Centre section of a sealed model-car servo, 3,000 a year. Datum: middle of the servo's underside, z up, socket toward −y.

- Envelope: passes a 41 x 20.5 mm opening; seams at z 3.3 and 23.3.
- Motor: Ø17 x 16.5, axis y 10.25, face z 22.4, M1.6 screws at x ±5.5; sheds 2.3 W continuously.
- Above it on that axis: bush seat Ø3.2, mouth z 30.35. A hollow wheel, Ø7.6 inside, turns round it from z 25.75 up. A Ø15.7 x 1 wheel, axis y 1.25, underside z 24.5, must reach the motor's pinion.
- Pin bush: Ø3.7 seat, y 1.25, mouth z 24.3.
- Output bearing: bore 6, z 25.8 to 29.3, y −10, 551 N sideways.
- Position sensor: same axis, face z 21.9 with a Ø4.4 x 1 collar above it, screws x ±6.5, Ø3 shaft rising through the bearing.
- Boards: tops at z 5.3 and 14.1.
- Rubber socket sleeve, 11 x 6.5, at z 8.9.
- Cover screws, both seams: M1.6 at (±8.45, ±18.45), M1.4 at (±8.4, −3.3).
- Mud, splashes.

The part must carry heat away and hold three gear axes true, so it is milled from 6061-T6 and anodised. The deck, pedestal and tower are cut from above, the motor bore and sensor chamber from below, and the socket window last.

The motor bore is 17.04 mm, close enough to pass heat to the wall. Five grooves, 1.2 mm high, enlarge the outside and leave 0.53 mm behind the motor at the end face.

A hollow pedestal, 5.99 mm outside and 3.3 mm inside, carries the bearing and lets the sensor's shaft through. Under 551 N at 1.75 mm above its foot it bends to about 50 MPa.

A 7 mm tower holds the upper bush over the motor. Its 1.8 mm high slot lets the wheel in to the pinion.

The deck stands 1 mm above the upper seam and centres the top case. A rebate at the lower seam takes a seal inside the screws. The window is 10.7 x 6.2 mm, so it squeezes the sleeve by 0.15 mm a side.

The model, in CadQuery:

```python
"""Middle case."""

import math
import cadquery as cq

WIDTH, LENGTH, CORNER = 20, 40, 1.3
LOWER_SEAM, UPPER_SEAM = 3.3, 23.3
GROOVES, GROOVE_Z, GROOVE_H, GROOVE_PITCH = 5, 7.8, 1.2, 2.5
GROOVE_FLOOR = [(0, -20), (7.6, -20), (9.3, -13.5), (9.3, 14.2), (4.2, 19.3), (0, 19.3)]
GROOVE_BLEND = 3
CORNER_SCREWS = [(x, y) for y in (-18.45, 18.45) for x in (-8.45, 8.45)]
SIDE_X, SIDE_Y = 8.4, -3.3
SIDE_SCREWS = [(-SIDE_X, SIDE_Y), (SIDE_X, SIDE_Y)]
M16 = dict(d=1.6, pitch=0.35, core=1.25, clear=1.7, head=3.1, high=1.2, key=1.3)
M14 = dict(d=1.4, pitch=0.3, core=1.1, clear=1.5, head=2.3, high=1.1, key=0.9)
CORNER_TAP, SIDE_TAP, SIDE_DRILL = 5, 3.5, 4.1  # depths
WALL, CAVITY_CORNER, CAVITY_R, SIDE_BOSS_R = 1, 4.1, 2.5, 1.62
REGISTER_H, REGISTER_PLAY, LEAD_IN = 1, 0.03, 0.3
REBATE_W = 0.7
REBATE_H = 0.45
RIM = 0.8
OUTPUT_Y, CENTRE_Y, MOTOR_Y = -10, 1.25, 10.25
PRESS = 0.02
CENTRE_PIN_D = 2.5
PIVOT_D = 2
BUSH_WALL = 0.6
BUSH_FLANGE = 0.2
BUSH_PLAY = 0.02
DECK_BUSH = dict(bore=CENTRE_PIN_D - PRESS, seat=CENTRE_PIN_D + 2 * BUSH_WALL, depth=1.4)
PIVOT_BUSH = dict(bore=PIVOT_D + BUSH_PLAY, seat=PIVOT_D + 2 * BUSH_WALL, depth=1.9)
SHIM_T = 0.1
FIRST_L = 2.9
SECOND_L = 4.9
THIRD_L = 7.95
END_PLAY = 0.1
SMALL_LEAD = 0.2
DECK = UPPER_SEAM + REGISTER_H
FIRST_Z = DECK + BUSH_FLANGE
THIRD_Z = FIRST_Z + FIRST_L + SHIM_T
SECOND_Z = THIRD_Z + THIRD_L - SECOND_L
TOWER_D, TOWER_TOP, TOWER_BORE, TOWER_BORE_TOP = 7, SECOND_Z - BUSH_FLANGE, 4.5, 26.6
TOWER_SLOT_Y, TOWER_SLOT_H = 9.3, 1.8
PEDESTAL_BORE = 3.3
FOOT_D, FOOT_Y, FOOT_TOP = 7.6, OUTPUT_Y - 0.6, 25.8  # the pedestal's foot is the lower bearing's shoulder, set back from the first wheel
LOWER_BEARING = (6, 13, 3.5)
LOWER_BEARING_Z = FOOT_TOP
SLIP = 0.01
RING_RELIEF = 0.15
MOTOR_D = 17
MOTOR_FACE = 22.4
MOTOR_PLAY = 0.04
MOTOR_SCREW_X = 5.5
CHAMBER = [(0, -19), (3.8, -19), (8.5, -14.3), (8.5, -7), (6.75, -4.2), (6.75, 0.7), (0, 0.7)]
CHAMBER_R, CHAMBER_TOP = 3.25, 21.9
POT_SCREW_X = 6.5
POT_COLLAR = (4.4, 1)
BOARD_LEDGE = 5.3
BOARD_RELIEF = 0.4
SOCKET_Z = 8.9
WINDOW, WINDOW_DEPTH = (10.7, 6.2, 1.3), 2.9


def level(z):
    return cq.Workplane("XY", origin=(0, 0, z))


def both_sides(half):
    """The corners of an outline that is symmetric about x = 0, from those of its right half."""
    right = [p for p in half if p[0]]
    return right + [(-x, y) for x, y in right[::-1]]


def corners_at(wire, points):
    return [v for v in wire.Vertices() if any(math.dist((abs(v.X), v.Y), p) < 0.01 for p in points)]


def cylinders(points, z, diameter, height):
    """Upright cylinders from z; a negative height goes down."""
    return level(z).pushPoints(points).circle(diameter / 2).extrude(height)


def lead_in(y, z, diameter, size, up):
    """The cone that a chamfer takes from a bore's mouth at z; the bore goes up (1) or down (-1)."""
    return cq.Workplane(
        obj=cq.Solid.makeCone(
            diameter / 2 + size, diameter / 2 - size, 2 * size, cq.Vector(0, y, z), cq.Vector(0, 0, up)
        )
    )


def cavity_outline(grow=0):
    """The inside of the walls at both seams, passing inside the six screws."""
    left, right = SIDE_SCREWS
    outline = (
        cq.Sketch()
        .rect(WIDTH - 2 * WALL, LENGTH - 2 * WALL)
        .vertices()
        .chamfer(CAVITY_CORNER)
        .reset()
        .push([cq.Location(cq.Vector(*left, 0), cq.Vector(0, 0, 1), 180), cq.Location(cq.Vector(*right, 0))])
        .circle(SIDE_BOSS_R, mode="s")
        .reset()
        .vertices()
        .fillet(CAVITY_R)
        .reset()
    )
    if grow:
        outline = cq.Sketch().face(outline.wires().val().offset2D(grow)[0])
    return outline


def chamber_outline():
    wire = cq.Wire.makePolygon([cq.Vector(*p, 0) for p in both_sides(CHAMBER)], close=True)
    wire = wire.fillet2D(CHAMBER_R, corners_at(wire, CHAMBER[1:4] + CHAMBER[5:6]))
    wire = wire.fillet2D(SIDE_BOSS_R, corners_at(wire, CHAMBER[4:5]))
    return cq.Sketch().face(wire)


def groove_floor():
    wire = cq.Wire.makePolygon([cq.Vector(*p, 0) for p in both_sides(GROOVE_FLOOR)], close=True)
    return cq.Sketch().face(wire.fillet2D(GROOVE_BLEND, corners_at(wire, GROOVE_FLOOR[2:5])))


DECK_SEATS = [(CENTRE_Y, DECK, DECK_BUSH), (MOTOR_Y, TOWER_TOP, PIVOT_BUSH)]
PEDESTAL_D, PEDESTAL_TOP = LOWER_BEARING[0] - SLIP, LOWER_BEARING_Z + LOWER_BEARING[2] - END_PLAY
MOTOR_MOUTH = BOARD_LEDGE + BOARD_RELIEF
MOTOR_SCREWS = [(-MOTOR_SCREW_X, MOTOR_Y), (MOTOR_SCREW_X, MOTOR_Y)]
POT_SCREWS = [(-POT_SCREW_X, OUTPUT_Y), (POT_SCREW_X, OUTPUT_Y)]

case = level(LOWER_SEAM).rect(WIDTH, LENGTH).extrude(UPPER_SEAM - LOWER_SEAM).edges("|Z").chamfer(CORNER)
groove = level(0).rect(WIDTH, LENGTH).extrude(GROOVE_H).cut(level(0).placeSketch(groove_floor()).extrude(GROOVE_H))
for k in range(GROOVES):
    case = case.cut(groove.translate((0, 0, GROOVE_Z + k * GROOVE_PITCH)))

# the deck is the top case's register
deck = level(UPPER_SEAM).placeSketch(cavity_outline(-REGISTER_PLAY)).extrude(REGISTER_H)
case = case.union(deck.faces(">Z").edges().chamfer(LEAD_IN))

# pedestal of the lower bearing
case = case.union(cylinders([(0, FOOT_Y)], DECK, FOOT_D, FOOT_TOP - DECK))
pedestal = cylinders([(0, OUTPUT_Y)], DECK, PEDESTAL_D, PEDESTAL_TOP - DECK)
case = case.union(pedestal.faces(">Z").edges().chamfer(LEAD_IN))

# tower over the motor pinion, slotted for the first wheel
tower = cylinders([(0, MOTOR_Y)], DECK, TOWER_D, TOWER_TOP - DECK)
slot = cq.Workplane("XY", origin=(0, TOWER_SLOT_Y - TOWER_D, DECK)).box(
    TOWER_D, TOWER_D, TOWER_SLOT_H, centered=(True, False, False)
)
case = case.union(tower.cut(slot))
for y, z, size in DECK_SEATS:
    case = case.cut(cylinders([(0, y)], z, size["seat"], -size["depth"]))
    case = case.cut(lead_in(y, z, size["seat"], SMALL_LEAD, -1))

# from below: seam rebate, board ledge, motor bore and sensor chamber
for outline, top in (
    (cavity_outline(REBATE_W), LOWER_SEAM + REBATE_H),
    (cavity_outline(), BOARD_LEDGE),
    (cavity_outline(-RIM), MOTOR_MOUTH),
    (chamber_outline(), CHAMBER_TOP),
):
    case = case.cut(level(0).placeSketch(outline).extrude(top))
for y, diameter, top in (
    (MOTOR_Y, MOTOR_D + MOTOR_PLAY + 2 * SMALL_LEAD, MOTOR_MOUTH),
    (MOTOR_Y, MOTOR_D + MOTOR_PLAY, MOTOR_FACE),
    (MOTOR_Y, TOWER_BORE, TOWER_BORE_TOP),
    (OUTPUT_Y, TOWER_BORE, CHAMBER_TOP + POT_COLLAR[1] + RING_RELIEF),
    (OUTPUT_Y, PEDESTAL_BORE, PEDESTAL_TOP),
):
    case = case.cut(cylinders([(0, y)], 0, diameter, top))
case = case.cut(lead_in(MOTOR_Y, MOTOR_MOUTH, MOTOR_D + MOTOR_PLAY, SMALL_LEAD, 1))
case = case.cut(lead_in(OUTPUT_Y, CHAMBER_TOP, TOWER_BORE, LEAD_IN, 1))
for places, diameter in ((MOTOR_SCREWS + POT_SCREWS, M16["clear"]), (CORNER_SCREWS, M16["core"])):
    case = case.cut(cylinders(places, 0, diameter, DECK))

# tapped holes from both seams
for seam, way in ((LOWER_SEAM, 1), (UPPER_SEAM, -1)):
    case = case.cut(cylinders(CORNER_SCREWS, seam, M16["d"], way * CORNER_TAP))
    case = case.cut(cylinders(SIDE_SCREWS, seam, M14["d"], way * SIDE_TAP))
    case = case.cut(cylinders(SIDE_SCREWS, seam, M14["core"], way * SIDE_DRILL))

# socket window
window = (
    cq.Workplane("XZ", origin=(0, -LENGTH / 2, SOCKET_Z))
    .rect(WINDOW[0], WINDOW[1])
    .extrude(-WINDOW_DEPTH)
    .edges("|Y")
    .fillet(WINDOW[2])
)
case = case.cut(window)
case = case.newObject(case.faces("<Y").val().innerWires()).edges().chamfer(LEAD_IN)

result = case
```
